Between a 1.3 kg electronics backpack and the wearer's back something soft is needed. It lies on the front of a stiff cloth panel, 210 mm wide and 246 mm high. Positions are from the middle of the panel's lower edge.

- Four screw heads with 9 mm washers stand 3 mm out of the panel, at 38 mm to each side, 54 and 209 mm up. The wearer must not feel them.
- Two shoulder tabs, 38 mm wide, are sewn to the panel with their middles 75 mm to each side, from 174 mm up to its top. They must lie free.
- It must not stick out past the panel's edges.
- Worn for an hour at a time, indoors, against clothing.
- Ten a year.

Foam 10 mm thick stands 7 mm above the 3 mm screw heads, which lie in holes. It is cut flat in one piece and needs no forming, since the panel is flat.

The lower part is 190 mm wide, from 14 to 156 mm up, so it stays 10 mm inside the panel's sides and ends 18 mm below the shoulder tabs. Above that a tongue 108 mm wide runs up between the tabs, 2 mm clear of each, and stops 6 mm under the panel's top. This cushions the upper screws as well and spreads the pack over about 350 cm².

The four holes are 14 mm across, 2.5 mm clear of the washers all round, so the pad lies flat and the screws can be reached without peeling it off. The lower corners are rounded to 25 mm, the tongue's to 12 mm.

The part in build123d (millimetres):

```python
"""Pack pad. x runs across and y up; the middle of the panel's lower edge lies at x = 0, y = 306."""

from build123d import *

BELT_W = 38
PACK_SPAN = (306, 552)
PACK_PAD = (10, 190, (320, 462))
PACK_BOLTS = [(y, z) for y in (-38, 38) for z in (360, 515)]
SHOULDER_W = BELT_W
SHOULDER_Y = 75


def sheet(outline, thickness):
    with BuildPart() as flat:
        extrude(outline, amount=thickness)
    return flat.part


low, high = PACK_PAD[2]
with BuildSketch() as outline:
    with Locations((0, (low + high) / 2)):
        RectangleRounded(PACK_PAD[1], high - low, 25)
    with Locations((0, PACK_SPAN[1] - 66)):
        RectangleRounded(2 * SHOULDER_Y - SHOULDER_W - 4, 120, 12)  # up between the straps
    with Locations(*PACK_BOLTS):
        Circle(7, mode=Mode.SUBTRACT)

result = sheet(outline.sketch, PACK_PAD[0])
```
